- A press robot turns on a hollow gearbox filled with oil. This part leads the cables up through the middle and keeps them and the oil apart.
- Datum: the gearbox's fixed output face, z upward.
- Gearbox bore: 129.92 mm, from z = -8 to 240. Its lower end is a ring 200 mm across. The part goes in from below and stands still.
- A rotary shaft seal, 130 × 160 × 12, sits in the turning frame from z = 281 to 293 and runs on the part.
- The frame turns 180° each way at up to 85°/s.
- A lid on the frame turns above the part; its recess is 136 mm wide and its floor lies at z = 302.
- Twelve lines of 7 to 20 mm, in a bundle about 93 mm across, twist inside.
- Needed: 150 a year.

The outside diameter follows from the seal: 130 mm. In the 129.92 mm gearbox bore that is also a press fit of 0.08 mm. But one diameter can't do both jobs: the tube goes in from below, so a track of 130 mm is forced through all 248 mm of the bore and scored, and oil can then pass the lip. So the tube is 130 mm only up to z = 32, and these 40 mm hold it. Over the next 2 mm it narrows to 129.8 mm, so that no sharp step shaves the bore as the seat is pressed in. The 129.8 mm slide through the bore with 0.12 mm to spare and are still within h11, which the seal allows.

A collar of 140 mm, 8 mm thick, meets the gearbox's lower end at z = -8 and sets the height. The tube ends at z = 299. That is 6 mm past the seal and 3 mm below the turning lid.

The bore is 116 mm, which leaves about 7 mm of wall and more than 11 mm all round the cable bundle. A 1 mm chamfer at each end takes the sharp edge away from the cables. On the outside of the upper end it is too small to lead the seal on: it narrows the tube's end to 128 mm, where a seal of this size needs about 124.5 mm, so the lip can be cut or folded. So the outside tapers there to 124 mm over its last 6 mm, which leaves 3 mm of flat end.

The seal's lip slides slowly, at 65 mm × 1.48 rad/s = 96 mm/s, so C45 serves without hardening. The piece is turned from thick tube, because most of a solid bar would become chips. It is blackened.

The part in build123d (millimetres):

```python
"""Cable guide."""

import math
from collections import namedtuple
from build123d import *

Turned = namedtuple("Turned", "start outside inside fillets", defaults=((), ()))
UP = Rot(0, 0, 0)
NEAR = Rot(90, 0, 0)
LEAD = 1  # lead-in chamfers
BASE_SEAT_Z = 160
WAIST_HOLLOW = 130
FRAME_TOP = 455
GUIDE_BORE = 116
PRESS_END, PRESS_LEAD = 32, 2  # the press seat's upper end, and the slight taper that leads it into the gearbox
TRACK_D = 129.8  # from there up the tube slides through the gearbox's bore, and carries the seal
TIP_D, TIP_TAPER = 124, 6  # leads the seal on
CABLE_GUIDE = Turned(-16, [(140, -8), (WAIST_HOLLOW, FRAME_TOP - BASE_SEAT_Z + 4)], [(GUIDE_BORE, FRAME_TOP - BASE_SEAT_Z + 4)])


def flat_face(edges, on, z):
    face = Face(Wire(edges))
    return on * Pos(0, 0, z) * (face if face.normal_at().Z > 0 else -face)


def outline(corners, z=0, on=UP):
    """A sketch through corners (x, y) or (x, y, radius)."""
    points, ends = [Vector(c[0], c[1]) for c in corners], []
    for k, p in enumerate(points):
        radius = corners[k][2] if len(corners[k]) > 2 else 0
        back, ahead = (points[k - 1] - p).normalized(), (points[(k + 1) % len(points)] - p).normalized()
        half = math.radians(back.get_angle(ahead)) / 2
        reach = radius / math.tan(half)
        ends.append((p + back * reach, p + (back + ahead).normalized() * (radius / math.sin(half) - radius) if radius else None, p + ahead * reach))
    edges = []
    for k, (a, middle, b) in enumerate(ends):
        edges += [Edge.make_three_point_arc(a, middle, b)] if middle else []
        edges.append(Edge.make_line(b, ends[(k + 1) % len(ends)][0]))
    return flat_face(edges, on, z)


def half_section(points, on=UP):
    """The sketch of a round piece, through (radius, z) or (radius, z, fillet)."""
    return outline(points, 0, on * NEAR)


def contour(start, steps, side):
    """The (radius, z) points of a turned piece's outside (side 1) or bore (-1), with a chamfer on each edge."""
    points, radii = [], [d / 2 for d, _ in steps]
    beyond = 0 if side > 0 else math.inf
    for k, (r, z0, z1) in enumerate(zip(radii, [start] + [z for _, z in steps], [z for _, z in steps])):
        before, after = (side * (r - other) for other in (radii[k - 1] if k else beyond, radii[k + 1] if k + 1 < len(radii) else beyond))
        first, last = (min(LEAD, step / 2, r / 20) if step > 1 and r else 0 for step in (before, after))
        points += [(r - side * first, z0), (r, z0 + first)] if first else [(r, z0)]
        points += [(r, z1 - last), (r - side * last, z1)] if last else [(r, z1)]
    return points


def filleted(points, fillets):
    """An outside contour with a radius at the root of each of these shoulders, or in place of the chamfer at its rim."""
    points = list(points)
    for z, radius in fillets:
        root, rim = sorted((k for k, p in enumerate(points) if p[1] == z), key=lambda k: points[k])
        if radius > 0:
            points[root] = (*points[root], radius)
        else:
            points[rim] = (points[2 * rim - root][0], z, -radius)
            del points[2 * rim - root]
    return points


def lathe_section(piece):
    inside = piece.inside or [(0, piece.outside[-1][1])]
    bore = contour(piece.start, inside, -1)
    return half_section(filleted(contour(piece.start, piece.outside, 1), piece.fillets) + bore[::-1])


def cut(*patterns):
    """Takes holes, seats and faced stock out of the part that is being built."""
    for p in patterns:
        r, top = p.d / 2, p.over or 0.5
        if p.sink:
            points = [(p.head / 2, top), (p.head / 2, -p.sink), (r, -p.sink)]
        else:
            points = [(r + p.lead, top), (r + p.lead, 0), (r, -p.lead)] if p.lead else [(r, top)]
        if p.tap and not p.through:
            core, floor = r - p.tap / 2, -p.depth - 2 * p.tap
            points += [(r, -p.depth), (core, -p.depth), (core, floor), (0, floor)]
        else:
            points += [(r, -p.depth - 0.5 * p.through), (0, -p.depth - 0.5 * p.through)]
        tool = Solid.revolve(half_section([(0, top), *points]), 360, Axis.Z)
        add([place * tool for place in p.at], mode=Mode.SUBTRACT)


def turned(piece, *patterns):
    with BuildPart() as part:
        revolve(lathe_section(piece), Axis.Z)
        cut(*patterns)
    return part.part


def make_cable_guide():
    """Above its press seat the tube is turned down for the seal, and tapered at its end."""
    seat, track, tip, top = WAIST_HOLLOW / 2, TRACK_D / 2, TIP_D / 2, CABLE_GUIDE.outside[-1][1]
    with BuildPart() as guide:
        add(turned(CABLE_GUIDE))
        revolve(half_section([(seat, PRESS_END), (track, PRESS_END + PRESS_LEAD), (track, top - TIP_TAPER), (tip, top), (tip, top + 1), (seat + 1, top + 1), (seat + 1, PRESS_END)]), Axis.Z, mode=Mode.SUBTRACT)
    return guide.part


result = make_cable_guide()
```
